Two lugs hang a trim-weight rod under the belly of a soft silicone robot fish. Both are the same part, so six are needed a year.

Datum: the flat belly face, measured downward.
- Rod: M6, running fore and aft, axis 25 mm below the belly.
- Hull: a slot for each lug, 1.5 mm deep, 8.3 mm fore and aft by 20.3 mm across. Both slots end 1.5 mm above the datum, but at the aft one the belly already curves up, which leaves that slot 1.4 mm deep at its front edge and 0.7 mm at its rear. The slots are 43 mm apart between centres.
- Between the lugs, a 10 mm long weight with a 5.2 mm nut on each side must be able to slide by at least 12 mm.
- Washers of 25 mm diameter bear on the lugs' outer faces.

The rod with everything on it weighs under 0.13 kg, so take 1.3 N on one lug in air. The fish lives in salt water and gets set down on its keel now and then, which must not tear the hull.

If a rigid lug were knocked, it would pass the blow into the soft hull. I therefore cut the lug from 8 mm silicone sheet, which gives way and bonds to the belly with the same adhesive as the hull's other joints. A flat profile needs no mould, and the laser cuts it in one go.

It is 20 mm wide and rises 26.5 mm from the rod's axis: 25 mm to the belly and 1.5 mm into the slot, with 0.15 mm play a side. The aft slot, in the curve of the belly, grips only 0.7 to 1.4 mm of it, but the lug's whole upper end, 20 x 8 mm, is bonded there too. The lower end is a half circle of 10 mm radius round the rod. The 6.2 mm hole lets the rod slide through.

Beside the hole (20 - 6.2) x 8 = 110 mm² remains. With 1.3 N on it the stress is 0.012 N/mm², so the load does not set the size. The 8 mm thickness leaves 43 - 8 = 35 mm between the lugs; weight and nuts take 20.4 mm, and 14.6 mm remains for trimming.

The model, in CadQuery:

```python
"""Keel hanger. One of the two lugs that carry the keel's rod; it stands in a mortise of the belly.

The origin lies on the rod's axis, y points up to the belly and z runs along the rod.
BELLY and the second value of KEEL_AT are heights in the fish's own frame; only their difference, 25 mm, counts here.
"""

import cadquery as cq

BELLY = -55
TENON = 1.5
KEEL_AT = (148, -80)
KEEL_ROD = 6
HANGER_WIDTH = 8
HANGER_FOOT = 20
HANGER_BORE = KEEL_ROD + 0.2

hanger = (
    cq.Workplane("XY")
    .moveTo(HANGER_FOOT / 2, 0)
    .lineTo(HANGER_FOOT / 2, BELLY + TENON - KEEL_AT[1])
    .lineTo(-HANGER_FOOT / 2, BELLY + TENON - KEEL_AT[1])
    .lineTo(-HANGER_FOOT / 2, 0)
    .threePointArc((0, -HANGER_FOOT / 2), (HANGER_FOOT / 2, 0))
    .close()
    .moveTo(0, 0)
    .circle(HANGER_BORE / 2)
    .extrude(HANGER_WIDTH)
)

result = hanger
```
